- Purpose: carries the turning head of a pump's mechanical seal and keeps water off the carbon steel shaft.
- Datum: the shaft's shoulder, 29.36 mm in diameter with a 0.3 mm chamfer; distances run toward the impeller.
- Shaft: 25.4 mm seat up to 57 mm, then 22.2 mm. A 4.76 mm square key begins at 57.8 mm, and its top lies 13.2 mm from the axis. It must drive the sleeve.
- Seal: 1 1/4 in bellows type, for a 31.75 mm diameter; it grips at 32 to 41 mm.
- Impeller hub: a 32 mm socket, 69 mm from the shoulder at its floor. An O-ring of 1.5 mm cord sits in the hub at 65 mm.
- A second O-ring, 25 x 1.5 mm, must seal on the shaft.
- The impeller's screw clamps the sleeve with about 8.9 kN.
- Water up to 110 °C, 12 bar; 1,750 rpm.
- 3,000 a year.

The sleeve stands in hot water and must stay smooth under the seal, so it is turned from bronze CuSn12. Bore, O-ring groove and seal diameter are cut in one chucking, which keeps the seal's surface true to the shaft.

It is 69 mm long, from the shoulder to the floor of the hub's socket. Inside, the bore steps from 25.4 to 22.5 mm. That step lies 0.5 mm past the shaft's own, so only the shoulder takes the clamping force.

The thicker nose holds a 5 mm keyway for the drive. It is cut with a slotting tool, which runs out in a groove before it; a broach would have to pass right through, and would cut the 25.4 mm bore too. The nose tapers over its last 2 mm, so that it enters the hub's O-ring without cutting it.

The inner O-ring groove is 1.2 mm deep and squeezes the 1.5 mm cord by about a fifth. Under the two grooves the wall is just under 2 mm. It is thinnest, about 1.5 mm, where the keyway leaves the tapered nose. The clamping force presses hardest on the shoulder: 8,900 N / 110 mm² = 81 MPa.

The model, in CadQuery:

```python
"""Sleeve."""

import cadquery as cq

SLEEVE_SEAT_D = 25.4
IMPELLER_SEAT_D = 22.225
SHOULDER_X = -92
STEP_X = -35
KEY_SIDE = 4.76
KEYSEAT_R = 8.47
KEYWAY_R, SLEEVE_KEYWAY = KEYSEAT_R + KEY_SIDE + 0.3, 5
SLEEVE_D = 31.75
SLEEVE_GROOVE_X = -52
SLEEVE_GROOVE_WIDE = 2.2
SLEEVE_GROOVE_DEEP = 1.2
SLEEVE_NOSE_X = -23

length, step, groove = SLEEVE_NOSE_X - SHOULDER_X, STEP_X + 0.5 - SHOULDER_X, SLEEVE_GROOVE_X - SHOULDER_X
bore, lip, outer = SLEEVE_SEAT_D / 2, IMPELLER_SEAT_D / 2 + 0.15, SLEEVE_D / 2

sleeve = (
    cq.Workplane("XZ")
    .polyline([(bore + 0.4, 0), (outer - 0.4, 0), (outer, 0.4), (outer, length - 2), (outer - 0.6, length), (lip, length), (lip, step),
               (bore, step), (bore, 0.4)])
    .close()
    .revolve(360, (0, 0, 0), (0, 1, 0))
)

# the O-ring's groove, and the keyway's run-out
grooves = (
    cq.Workplane("XY")
    .pushPoints([(0, 0, groove), (0, 0, step - SLEEVE_GROOVE_WIDE / 2)])
    .cylinder(SLEEVE_GROOVE_WIDE, bore + SLEEVE_GROOVE_DEEP)
)
keyway = cq.Workplane("XY", origin=(0, 0, step)).box(KEYWAY_R, SLEEVE_KEYWAY, length - step, centered=(False, True, False))

result = sleeve.cut(grooves).cut(keyway)
```
